- The rotating frame of an open bevel differential: it holds four bearings at 90° round the gears and carries them about the axle.
- Datum: the middle of the differential.
- Two opposite journals have knurled 10.02 mm press seats. Two opposite bushes, at right angles to them, have 9.96 mm slip-in seats. All four shoulders, 11.5 to 12 mm across, sit 46.5 mm from the middle, and an 18 mm shim lies round each journal there.
- Each seat has a flat, 4.5 mm off its own axis and 43 mm from the middle, for an M4 × 8 locking screw.
- The gears and their screws sweep out to 36.5 mm from the middle.
- The ring turns between post faces 95.1 mm apart.
- Load: 5.6 N m about the axle when a hand stops it.
- The gears must stay visible from all sides. 200 a year.

A ring hides the least of the gears, and it can be turned from thick steel tube without a pattern. It is painted blue.

The 78 mm bore clears the gears' 36.5 mm sweep by 2.5 mm. Outside it is 94 mm, with four flats milled 0.5 mm deep to put the shoulders at 46.5 mm. Each flat is 13.7 mm wide, enough for a 12 mm shoulder to seat square.

The locking screws run in from one edge of the ring. At 43 mm from the middle, a 4 mm thread leaves 2 mm of steel on the inside and 1.5 mm under the flat, so the wall can't be much thinner. The width of 22 mm gives each screw 6 mm of thread before it reaches the 10 mm seat.

Opposite seats are drilled and reamed in line in an indexing jig, because the gear axes have to cross at one point. Small countersinks lead the seats in.

CAD program (CadQuery, mm):

```python
"""Carrier ring."""

import cadquery as cq

FLAT = 0.5
EDGE = 0.4
M4 = 4
RING_D, RING_BORE, RING_W = 94, 78, 22
RING_SCREW_AT = (RING_D + RING_BORE) / 4
SEAT_D = 10  # of sleeves and bushes, in the ring
SHOULDER_AT = RING_D / 2 - FLAT  # their shoulders and the shims bear on four flats of the ring

ring = (
    cq.Workplane("XY")
    .cylinder(RING_W, RING_D / 2)
    .faces(">Z")
    .workplane()
    .hole(RING_BORE)
    .edges("%CIRCLE")
    .chamfer(EDGE)
    .intersect(cq.Workplane("XY").box(2 * SHOULDER_AT, 2 * SHOULDER_AT, RING_W))
)

for flat in (">X", ">Y", "<X", "<Y"):
    ring = (
        ring.faces(flat)
        .workplane(origin=(0, 0, 0))
        .cskHole(SEAT_D, SEAT_D + 2 * EDGE, 90, depth=RING_W)
    )

screw_holes = (
    cq.Workplane("XY")
    .polarArray(RING_SCREW_AT, 0, 360, 4)
    .circle(M4 / 2)
    .extrude(RING_W / 2)
)

result = ring.cut(screw_holes)
```
